Make the watertight housing for an upright pump motor in a pool robot, 20,000 a year, for 3 m of depth. The motor comes as loose parts. Depths run down from the open top, where a flat cover seals on an 85 x 2.5 mm O-ring and is held by six 3.5 mm screws on a 50.5 mm radius. The steel stator, 78 mm across, lies from 12 to 70 mm. A brush holder 75.6 mm across rests at 84 mm and has two opposite notches, 2.7 mm wide, that must set its angle. The lower 608 bearing lies from 86 to 93 mm and must be in line with the stator.

The supply lead enters from below through an M12 x 1.5 gland, 26 mm off the axis, midway between two screws and a quarter turn from the notches. The motor gives off 25 W, which has to reach the pool water. The surroundings leave a radius of 57 mm at the top; from 15 mm down another unit stands 47 mm from the axis on the side opposite the gland. From 24 mm down, a rib of the filter screen stands on each of the two sides where the notches are, 43.2 mm from the axis at its top and 42.5 mm at the housing's foot, and may come to rest on the housing under suction.

Heat and alignment decide this part. Glass-filled PP stands pool water and is stiff enough for pressed seats, but it conducts poorly, so the stator is pressed straight against the wall. About 2.75 mm of plastic over 0.0146 m² passes 25 W with a rise of 25 × 0.00275 / (0.25 × 0.0146) = 19 K.

Moulding alone wouldn't hold the seats true. The stator's seat, 77.9 mm, and the bearing's, 21.94 mm, are bored in one set-up after moulding.

The top is a full round flange, 55 mm in radius and 4.4 mm thick. Its groove is 1.9 mm deep and squeezes the O-ring by a quarter. Each screw has a boss under the flange, with a web to the wall. Below, the body is only about 42 mm in radius and clears the unit beside it by 5 mm. It tapers with the screen's ribs and clears them by 1.3 mm, so the wall can't grow outward there.

Six ribs carry the brush holder, and two keys, 2.4 mm wide, fit its notches. A thickened spot in the floor gives the gland 8 mm of tapped thread.

The model, in CadQuery:

```python
"""Pump case. Z is up: the open top, from which depths run down, is at Z = 196. The gland lies toward +X."""

import math
import cadquery as cq

WALL = 3
PILOT = {2.9: 2.3, 3.5: 2.8, 4.2: 3.3}  # cored holes for thread-forming screws
COVE, SMALL_COVE = WALL / 2, 1.1  # radii of the inside corners; of the one at the foot of the gland's boss
PUMP_Z = 98
PUMP_TOP = 196
PUMP_R = 38
PUMP_MOUTH = 39.8
PUMP_GLAND_X = 26
PUMP_FLANGE_R, PUMP_FLANGE_T, PUMP_SCREW_R, PUMP_RING = 55, 4.4, 50.5, 85  # the O-ring's bore
STATOR_SEAT = 77.9
BRUSH_RING_Z, BRUSH_RING_R, STATOR_Z, PUMP_BEARINGS = 112, 37.8, (126, 184), (103, 188)
BEARING_SEAT = 21.94
LEAD_THREAD = 12
GLAND_STUB = 8
GROOVE_W = 3.4
GROOVE_DEPTH = 1.9


def tan(degrees):
    return math.tan(math.radians(degrees))


def turned(points):
    """A half section (radius, height) revolved about Z; a third number rounds that corner."""
    corners = [p[:2] for p in points]
    section = cq.Sketch().polygon(corners + corners[:1])
    for r, z, rounding in (p for p in points if p[2:]):
        section = section.reset().vertices(cq.selectors.NearestToPointSelector((r, z, 0))).fillet(rounding)
    return cq.Workplane("XZ").placeSketch(section.reset()).revolve(360, (0, 0, 0), (0, 1, 0))


def peg(d, top, length, x, draft):
    """A round peg or pin, d across at its top, that narrows by its draft downward."""
    return cq.Solid.makeCone(d / 2, d / 2 - length * tan(draft), length, cq.Vector(x, 0, top), cq.Vector(0, 0, -1))


def drafted(x, y, start, end, draft, reach=0.5):
    """A rectangle, x[0] to x[1] by -y to y, with its corners blended over reach, carried from start to end and narrowing by its draft."""
    sections = []
    for z in (start, end):
        inset = abs(z - start) * tan(draft)
        x0, x1, w = x[0] + inset, x[1] - inset, y - inset
        sections.append(
            cq.Workplane("XY", origin=(0, 0, z))
            .moveTo(x0 + reach, -w)
            .lineTo(x1 - reach, -w)
            .bezier([(x1 - reach, -w), (x1, -w), (x1, -w + reach)])
            .lineTo(x1, w - reach)
            .bezier([(x1, w - reach), (x1, w), (x1 - reach, w)])
            .lineTo(x0 + reach, w)
            .bezier([(x0 + reach, w), (x0, w), (x0, w - reach)])
            .lineTo(x0, -w + reach)
            .bezier([(x0, -w + reach), (x0, -w), (x0 + reach, -w)])
            .close()
            .val()
        )
    return cq.Solid.makeLoft(sections, True)


def around(solid):
    """Six of a solid about Z, the first at 30 degrees."""
    return cq.Workplane("XY").polarArray(0, 30, 360, 6).eachpoint(solid)


def pump_wall(z):
    """The inside radius of the pump's case as moulded."""
    return PUMP_R + (z - PUMP_Z) * tan(0.5)


floor, groove, seat, flange = PUMP_Z + WALL, PUMP_RING / 2 - 0.5, PUMP_BEARINGS[0], PUMP_TOP - PUMP_FLANGE_T
outside = WALL + 0.2

case = turned([
    (0, PUMP_Z), (PUMP_R + 1, PUMP_Z), (PUMP_R + outside, PUMP_Z + 2),
    (pump_wall(flange) + outside, flange - 2), (pump_wall(flange) + outside + 2, flange),
    (PUMP_FLANGE_R - 0.1, flange), (PUMP_FLANGE_R, PUMP_TOP),
    (groove + GROOVE_W, PUMP_TOP), (groove + GROOVE_W, PUMP_TOP - GROOVE_DEPTH),
    (groove, PUMP_TOP - GROOVE_DEPTH), (groove, PUMP_TOP),
    (PUMP_MOUTH, PUMP_TOP), (PUMP_MOUTH - 0.3, STATOR_Z[1] + 4), (pump_wall(STATOR_Z[1]), STATOR_Z[1]),
    (pump_wall(floor + 1), floor + 1), (PUMP_R - 1, floor),
    (14, floor, COVE), (13.8, seat + 7), (11.4, seat + 7),
    (BEARING_SEAT / 2, seat + 6.4), (BEARING_SEAT / 2, seat),
    (9.5, seat), (9.4, floor, COVE), (0, floor),
])
case = case.cut(
    cq.Workplane("XY", origin=(0, 0, STATOR_Z[0])).circle(STATOR_SEAT / 2).extrude(PUMP_TOP - STATOR_Z[0])
)

# each screw's boss stands under the flange, and a web ties it to the wall
case = case.union(around(peg(8, PUMP_TOP, 12, PUMP_SCREW_R, 0.6)))
case = case.union(around(drafted((PUMP_R + 2.5, PUMP_SCREW_R), 1.4, flange + 1, PUMP_TOP - 11.5, 0.6)))

# ribs carry the brush ring, and two keys set it square to the magnets
case = case.union(around(drafted((PUMP_R - 5, PUMP_R + 1.5), 1.4, floor - 1, BRUSH_RING_Z, 0.6)))
key_in, key_out = BRUSH_RING_R - 2.4, PUMP_R + 1
case = case.union(
    cq.Workplane("XY", origin=(0, 0, BRUSH_RING_Z - 1))
    .pushPoints([(0, side * (key_in + key_out) / 2) for side in (-1, 1)])
    .rect(2.4, key_out - key_in)
    .extrude(3.8)
)

stub = PUMP_Z + GLAND_STUB
case = case.union(
    turned([(0, floor - 1), (10.2, floor - 1), (10.2, floor), (8.8, floor, SMALL_COVE), (8.7, stub), (0, stub)])
    .translate((PUMP_GLAND_X, 0, 0))
)
case = case.cut(cq.Workplane("XY", origin=(PUMP_GLAND_X, 0, 90)).circle(LEAD_THREAD / 2).extrude(20))
case = case.cut(around(peg(PILOT[3.5] + 0.1, PUMP_TOP, 13, PUMP_SCREW_R, 0.6)))

result = case
```
